Shelf for a cable chain on top of a two-post bridge. The chain's lower run lies on it and rolls along as the head travels.

Origin midway between the posts, level with their tops, y to the rear:
- Post tops: centred at x = ±351, 30 wide (24 forward of y = 17, where each side has a flute 3 deep), from y = −34 to 32. Each has two M4 threads at y = ±20.
- In front, from y = −34 forward, the bridge's beam stands 2 mm higher than the post tops.
- The chain is 38 mm wide and runs along y = 0. Its fixed end takes two M4 at x = −267, y = ±8, with nuts below.
- Behind the posts there is free space to y = 42; cables climb beyond it. Only the heads of the beam's two M8 screws stand in it at each post, 13 across and 8 high, the upper one centred 20 mm below the post top.

Chain, cables and tubes weigh about 0.6 kg. Sag should stay under 1 mm, or the chain chatters. 60 wanted per year, for use indoors.

Between posts 702 mm apart, a flat 2 mm sheet would sag about 7 mm under itself and the chain. One edge folded down 14 mm raises the second moment from 46 to about 1,300 mm⁴ and cuts that to roughly 0.3 mm. So it is one laser blank with one bend.

The fold goes to the rear, where there is room. Its inner face is at y = 35 and passes 3 mm behind the posts, so the sheet still lies flat on their tops. Its lower edge is 12 mm below the post tops and clears the upper M8 heads by 1.5 mm, so the fold can't be made deeper there. The front edge stops at y = −32, 2 mm short of the beam that stands higher there. That gives a shelf 69 mm wide for a 38 mm chain.

Length is 732 mm, flush with the outer faces of the posts. The four fixing holes are 5.5 mm for M4, because two separately erected posts are never exactly 702 apart. The chain's two holes are 4.5 mm. I use 304 stainless: the chain rubs on it all day and would wear through paint.

CAD program (OpenSCAD, mm):

```openscad
// Chain tray. z = 0 is its upper face, 2 above the post tops.

$fn = 96;
eps = 0.01;

// ISO 273, medium
CLEAR_M4 = 4.5;
CLEAR_M5 = 5.5;

POST_X = 351;
POST_W = 30;
TRAY_T = 2;
TRAY_SPAN = [-32, 37];
TRAY_LIP = 14;
TRAY_SCREWS = 40;
CHAIN_HOLE = 27;
CHAIN_HOLES = 16;
X_CHAIN_AT = -240;

function arc(centre, r, from, to, steps = $fn / 4) =
    [for (i = [0:steps])
        let (a = from + (to - from) * i / steps)
        centre + r * [cos(a), sin(a)]];

// The section of a sheet bent square; inside radius TRAY_T.
module angle_section() {
    bend = [TRAY_SPAN[1] - 2 * TRAY_T, -2 * TRAY_T];
    polygon(concat(
        [[TRAY_SPAN[0], 0]],
        arc(bend, 2 * TRAY_T, 90, 0),
        [[TRAY_SPAN[1], -TRAY_LIP], [TRAY_SPAN[1] - TRAY_T, -TRAY_LIP]],
        arc(bend, TRAY_T, 0, 90),
        [[TRAY_SPAN[0], -TRAY_T]]
    ));
}

// A hole down through the tray.
module hole(x, y, d) {
    translate([x, y, -TRAY_T - eps])
        cylinder(d = d, h = TRAY_T + 2 * eps);
}

module shelf() {
    difference() {
        rotate([90, 0, 90])
            linear_extrude(height = 2 * POST_X + POST_W, center = true)
                angle_section();

        for (i = [-1, 1], j = [-1, 1])
            hole(i * POST_X, j * TRAY_SCREWS / 2, CLEAR_M5);

        for (s = [-1, 1])
            hole(X_CHAIN_AT - CHAIN_HOLE, s * CHAIN_HOLES / 2, CLEAR_M4);
    }
}

shelf();
```
